An inspection ROV hangs between two upright side plates that rub along fish nets. Design the plate; 1,000 a year. Datum: y aft from mid-length, z up from the ground, in mm.
- Decks: M5 screws at y ±92 and ±168, z 262. Bottom panel: M5 at y ±92, z 124.
- Skid links: M5 at y ±120, z 118. The skid's top edge lies at z 108 as far as y 135, then rises to z 187 at y 228.5.
- Vertical thruster: four M3 screws in a diamond 19 across, centred on y 0, z 290.65. It pushes with up to 50 N, up or down, 50 from the plate's inner face.
- Lamp: M3 screws at y -196 and -204, at z 276 on the port side and z 248 on the starboard side.
- Water for the level thrusters crosses the plate near y -98 and y 88, at z 206.
- Sea water; edges rounded by 1 or more.

One plate should serve both sides, so I drill both lamp heights in it and round both faces by 1.5 mm, since either may be the outer one. HDPE doesn't corrode and floats, so the plate costs no buoyancy. It is routed from 9.5 mm sheet, which needs no tool.

A large window from z 135 to 250 lets the level thrusters breathe. Above it I leave an 80 mm band up to the next window, and the vertical thruster bolts to its middle. Its 50 N at 50 mm makes 2.5 N m, or about 130 N between the upper and lower screws 19 mm apart.

The lower edge follows the skid. The front edge runs almost straight, 24.5 mm ahead of the lamps' foremost screws, and serves as a bumper for the lamps. It doesn't shield the camera on the vehicle's centreline, which stands 8.5 mm further ahead and meets a flat wall first. Spare M5 and M3 holes take later accessories.

The part in FreeCAD (millimetres):

```python
"""Side plate, lying flat: x is the brief's y (aft), y is the brief's z (up), and z runs through the thickness."""

import FreeCAD as App
import Part
from FreeCAD import Vector
from math import cos, radians, sin, tan

LENGTH = 457
PLATE, PANEL = 9.5, 12.7  # 3/8 and 1/2 inch HDPE
END_Y = LENGTH / 2
SEAM_Z = 108
BOTTOM_Z = 124
DECK_Z = 262
DECK_UNDER = DECK_Z - PANEL / 2
DECK_SCREW_Y = (92, 168)
BOTTOM_SCREW_Y = (-92, 92)
LINK_Y = 120
LINK_PITCH = 20
CLEAR = {2: 2.4, 2.5: 2.9, 3: 3.4, 4: 4.5, 5: 5.5, 6: 6.4, 10: 10.2, 12: 12.2}
SIDE_OUTLINE = [(-224, SEAM_Z, 24), (135, SEAM_Z, 6), (END_Y, 187, 4), (END_Y, 292, 200), (212, 368, 20),
                (0, 384, 1500), (-END_Y, 373, 98), (-END_Y, 172, 400)]
SIDE_WINDOWS = [
    [(-208, 236, 10), (-208, 131, 16), (-150, 131, 10), (-128, 236, 8)],
    [(-104, 250, 8), (-129, 135, 10), (118, 135, 20), (168, 174, 10), (136, 250, 8)],
    [(161, 248, 6), (194, 176, 6), (204, 184, 5), (204, 248, 8)],
    [(-208, 288, 6), (-150, 288, 10), (-126, 338, 10), (-140, 355, 10), (-197, 337, 55)],
    [(-92, 330, 8), (88, 330, 8), (74, 356, 12), (-76, 356, 12)],
    [(132, 328, 8), (196, 328, 8), (196, 346, 8), (132, 348, 8)],
]
SIDE_SPARE_HOLES = [(0, 369), (-11, 369), (11, 369), (-50, 369), (50, 368), (-102, 365), (102, 364),
                    (0, BOTTOM_Z), (-46, BOTTOM_Z), (46, BOTTOM_Z)]
SIDE_TIE_HOLES, SIDE_SMALL_HOLES = [(210, 253), (-186, 247)], [(9.5, 298), (62, 280)]
SPARE_PAD_Y, SIDE_EDGE_R = 116, 1.5
PAD_X = 50
PAD_PITCH = 19
LEVEL_Z = DECK_UNDER - PAD_X
LIFT_Z = LEVEL_Z + 85
LAMP_Y = -184
LAMP_RISE = 14
BRACKET_HOLES = (12, 20)


def polar(radius, angle):
    return radius * cos(radians(angle)), radius * sin(radians(angle))


def ring(radius, count, start=0, centre=(0, 0)):
    spots = [polar(radius, start + 360 * k / count) for k in range(count)]
    return [(centre[0] + u, centre[1] + v) for u, v in spots]


def both_sides(half):
    return half + [(-p[0], *p[1:]) for p in reversed(half)]


def outline(points):
    """A closed face through (u, v, corner radius)."""
    corners = [Vector(u, v, 0) for u, v, radius in points]
    arcs = []
    for i, corner in enumerate(corners):
        radius = points[i][2]
        back = (corners[i - 1] - corner).normalize()
        ahead = (corners[(i + 1) % len(corners)] - corner).normalize()
        half = back.getAngle(ahead) / 2
        inward = (back + ahead).normalize()
        reach = radius / tan(half)
        arcs.append((corner + back * reach,
                     corner + inward * (radius / sin(half) - radius),
                     corner + ahead * reach))
    edges = []
    for i, (start, middle, end) in enumerate(arcs):
        edges.append(Part.Arc(start, middle, end).toShape())
        edges.append(Part.LineSegment(end, arcs[(i + 1) % len(arcs)][0]).toShape())
    return Part.Face(Part.Wire(edges))


def through(spots, d):
    return [Part.makeCylinder(d / 2, 200, Vector(u, v, -100), UP) for u, v in spots]


def cut_out(windows):
    return [outline(points).translated(UP * -100).extrude(UP * 200) for points in windows]


UP = Vector(0, 0, 1)
SIDES = (1, -1)
LIFT_PAD = ring(PAD_PITCH / 2, 4, 0, (0, LIFT_Z))
SIDE_M5 = [(e * y, DECK_Z) for e in SIDES for y in DECK_SCREW_Y] + [(y, BOTTOM_Z) for y in BOTTOM_SCREW_Y]
SIDE_M3 = (LIFT_PAD + both_sides(SIDE_SMALL_HOLES) + [p for e in SIDES for p in ring(PAD_PITCH / 2, 4, 0, (e * SPARE_PAD_Y, LIFT_Z - 4))]
           + [(LAMP_Y - h, DECK_Z + s * LAMP_RISE) for h in BRACKET_HOLES for s in SIDES])
LINK_SPOTS = [[(e * LINK_Y, SEAM_Z + s * LINK_PITCH / 2) for e in SIDES] for s in SIDES]


def face_edges(part):
    """The edges of a plate's two faces."""
    return [e for e in part.Edges
            if abs(e.CenterOfMass.z) < 1e-4 or abs(e.CenterOfMass.z - PLATE) < 1e-4]


def side_plate_blank():
    plate = outline(SIDE_OUTLINE).extrude(UP * PLATE)
    plate = plate.cut(cut_out(SIDE_WINDOWS))
    holes = through(SIDE_M5 + LINK_SPOTS[0] + SIDE_SPARE_HOLES + SIDE_TIE_HOLES, CLEAR[5])
    holes += through(SIDE_M3, CLEAR[3])
    return plate.cut(holes)


blank = side_plate_blank()
radius = SIDE_EDGE_R

result = blank.makeFillet(radius, [edge for edge in face_edges(blank) if len(edge.Vertexes) == 2])
Part.show(result)
```
